Every rotor arm of a folding cargo drone swings on one upright pin.

- Datum: the hinge's middle.
- The fork's two plates reach from 31 to 38 mm above and below it, with 12 mm holes.
- Between them the arm turns on two plain bushes of 12 mm bore, centred 26 mm above and below.
- In flight the arm loads the bushes with 7 kN each, in opposite directions.
- The pin must not climb out, nor squeeze the fork's plates together. Hand tools must free it.
- Another arm's 50 mm tube folds past the hinge, above or below. Its axis is 70 mm from the middle and 16 mm to the side of the pin.
- It works in rain, without grease.
- 1200 a year.

Bending decides the steel. The plates' middles are 69 mm apart, so each holds the pin with 7 x 52 / 69 = 5.3 kN, 8.5 mm from a bush. That is 45 N m, or about 290 MPa over the pin's threaded end. Soft 304 would yield, so I turn the pin from 420, harden it and grind the shank. A hard, smooth, rustless surface also suits dry bushes.

The shank is 11.96 mm, an easy fit in 12 mm holes. A hexagon head, 18 mm across flats, stops it above and takes a spanner. At 6 mm high it passes under the folded tube with about 1.5 mm to spare.

The lower end has an M6 thread, 13 mm deep, for a screw and a large washer. The shank stands 0.1 mm out of the fork, so the washer seats on the pin and leaves the plates unsqueezed.

The part in CadQuery (millimetres):

```python
"""Hinge pin."""

import math
import cadquery as cq

PITCH = {3: 0.5, 4: 0.7, 5: 0.8, 6: 1, 8: 1.25, 10: 1.5}
TAP_DRILL = {3: 2.5, 4: 3.3, 5: 4.2, 6: 5, 8: 6.8}
LEAD_IN = 0.5
FORK_HALF = 38
PIN_D = 12
PIN_PLAY = 0.04
PIN_END = -FORK_HALF - 0.1  # washer and screw seat on a pin's end, and leave the fork unsqueezed
HINGE_PIN = (PIN_D, 18, 6, 6, 13)


def tap(body, face, size, depth):
    """Blind tapped holes, drilled three pitches deeper than their thread."""
    body = body.faces(face).workplane(origin=(0, 0, 0)).hole(size, depth)
    return body.faces(face).workplane(origin=(0, 0, 0)).hole(TAP_DRILL[size], depth + 3 * PITCH[size])


def headed_pin(d, flats, head, thread, depth):
    """Passes through both plates of the fork, and is kept there by a screw in its lower end."""
    shank = (d - PIN_PLAY) / 2
    pin = (
        cq.Workplane("XY", origin=(0, 0, PIN_END))
        .circle(shank)
        .extrude(FORK_HALF - PIN_END)
        .faces("<Z")
        .chamfer(LEAD_IN)
    )
    pin = pin.union(
        cq.Workplane("XY", origin=(0, 0, FORK_HALF))
        .polygon(6, 2 * flats / math.sqrt(3))
        .extrude(head)
    )
    return tap(pin, "<Z", thread, depth)


result = headed_pin(*HINGE_PIN)
```
